Under a survey drone a camera plate floats on soft rubber balls, and four of these parts limit how far it moves. Each hangs from a fixed 2 mm plate, through a 3.4 mm hole, with an M3 thread 8 mm deep in a post directly above. At rest the top of the floating plate lies 11 mm below the fixed plate's underside. It is 2 mm thick, has a 7 mm hole on the same axis, and may move 3 mm up or down and about 1 mm sideways. The lower stop must come off so that the plate can be removed, and must hold the camera if the rubber tears: 15 N in all. It is used outdoors, and there is little room for a spanner. 400 a year.

Two stops on one axis suit a stepped pin, turned from 303 stainless bar: it doesn't rust where the plate rubs, and small threads last in it.

The lengths follow from the travel. A 10 mm body reaches 8 mm down, so the plate meets its shoulder after rising 3 mm. Below it a 5 mm neck is 8 mm long: 2 mm of plate plus 6 mm of travel. In the 7 mm hole the neck leaves 1 mm all round. The neck's end is tapped M3, so that a screw and a 9 mm washer form the lower stop and catch the plate if the rubber fails.

At the top an M3 stud 8 mm long passes the fixed plate and enters the post by 6 mm. A 1.5 mm relief at its root gives the threading tool room to run out. Even if one pin took all 15 N, that 2.3 mm relief would see under 4 MPa in tension. A 2.5 mm cross hole takes a rod for tightening.

CAD program (CadQuery, mm):

```python
"""Stop pin. Screws into a post from below; its shoulder and its washer end the payload plate's travel."""

import cadquery as cq

M3 = 3
M3_TAP = 2.5
PLATE_T = 2
DAMPER_H = 11
FLOAT = 3
STOP_D = 10
STOP_NECK = 5
STOP_STUD = 8
STOP_TOMMY = 2.5
STOP_TOMMY_Z = -3.5
STOP_SHOULDER, STOP_L, STOP_RELIEF, STOP_TAP, STOP_DRILL = DAMPER_H - FLOAT, DAMPER_H + PLATE_T + FLOAT, (2.3, 1.5), 7, 9.5


def bosses(points, d, z0, z1):
    """Upright round bosses from z0 to z1."""
    return cq.Workplane("XY", origin=(0, 0, min(z0, z1))).pushPoints(points).circle(d / 2).extrude(abs(z1 - z0))


def section(points, plane="XZ"):
    """A closed outline of straight lines: for a revolve, (radius, z)."""
    return cq.Workplane(plane).polyline(points).close()


root, relief = STOP_RELIEF[0] / 2, STOP_RELIEF[1]
part = section([(0, STOP_STUD), (M3 / 2 - 0.4, STOP_STUD), (M3 / 2, STOP_STUD - 0.4), (M3 / 2, relief), (root, relief), (root, 0), (STOP_D / 2, 0), (STOP_D / 2, -STOP_SHOULDER),
                (STOP_NECK / 2, -STOP_SHOULDER), (STOP_NECK / 2, 0.3 - STOP_L), (STOP_NECK / 2 - 0.3, -STOP_L), (0, -STOP_L)]).revolve(360, (0, 0, 0), (0, 1, 0))
part = part.cut(bosses([(0, 0)], M3, -STOP_L, STOP_TAP - STOP_L))
part = part.cut(bosses([(0, 0)], M3_TAP, -STOP_L, STOP_DRILL - STOP_L))
part = part.cut(cq.Workplane("YZ", origin=(0, 0, STOP_TOMMY_Z)).circle(STOP_TOMMY / 2).extrude(STOP_D, both=True))

result = part
```
